- Keeps a worm wheel in its place along a 35 mm spindle, one sleeve on each side.
- Datum: the wheel's mid-plane. The wheel set's end faces are at ±17 mm and the bearings' inner rings begin at ±28 mm.
- A lock nut sets the preload of the two bearings; the sleeves must never carry that force.
- The wheel may drift by 0.5 mm in all.
- Inner rings are 46 mm across. On one side, screw heads 5.7 mm wide stand on a 53 mm circle round the spindle.
- Axial push from the wheel: up to 450 N.
- Greased, indoors; 24 a year.

The gap on each side is 28 − 17 = 11 mm. A sleeve that filled it would bridge the two inner rings through the wheel, and the lock nut would squeeze that stack instead of loading the bearings. I make it 10.85 mm long, held to ±0.05 mm: at a common ±0.2 mm, two long sleeves could close the gap and take the preload. Between neighbours of the stated sizes the wheel can then drift 0.2 to 0.4 mm.

The outside is 44 mm. That stays within the 46 mm inner ring and clears the screw heads, whose inner edges lie on a 47.3 mm circle. The bore is 35.2 mm, an easy slide on the spindle.

Chamfers of 0.5 mm leave 423 mm² of end face, so 450 N presses with about 1 MPa. Strength decides nothing here. 303 stainless turns cleanly from bar and needs no coating that would change the length; it is only passivated.

The part in CadQuery (millimetres):

```python
"""Spindle sleeve. z = 0 is its end at the wheel, 17 mm from the wheel's mid-plane, and z rises toward the bearing."""

import cadquery as cq

LEAD_IN = 0.5
BOX_GAP = 50
PLATE_T = 12
GAP = BOX_GAP / 2
SEAT_DEPTH = 9
SEAT_Z = GAP + PLATE_T - SEAT_DEPTH
HUB_Z = 17
SLEEVE_L = SEAT_Z - HUB_Z - 0.15

result = (
    cq.Workplane("XY")
    .circle(44 / 2)
    .circle(35.2 / 2)
    .extrude(SLEEVE_L)
    .faces("<Z or >Z")
    .edges()
    .chamfer(LEAD_IN)
)
```
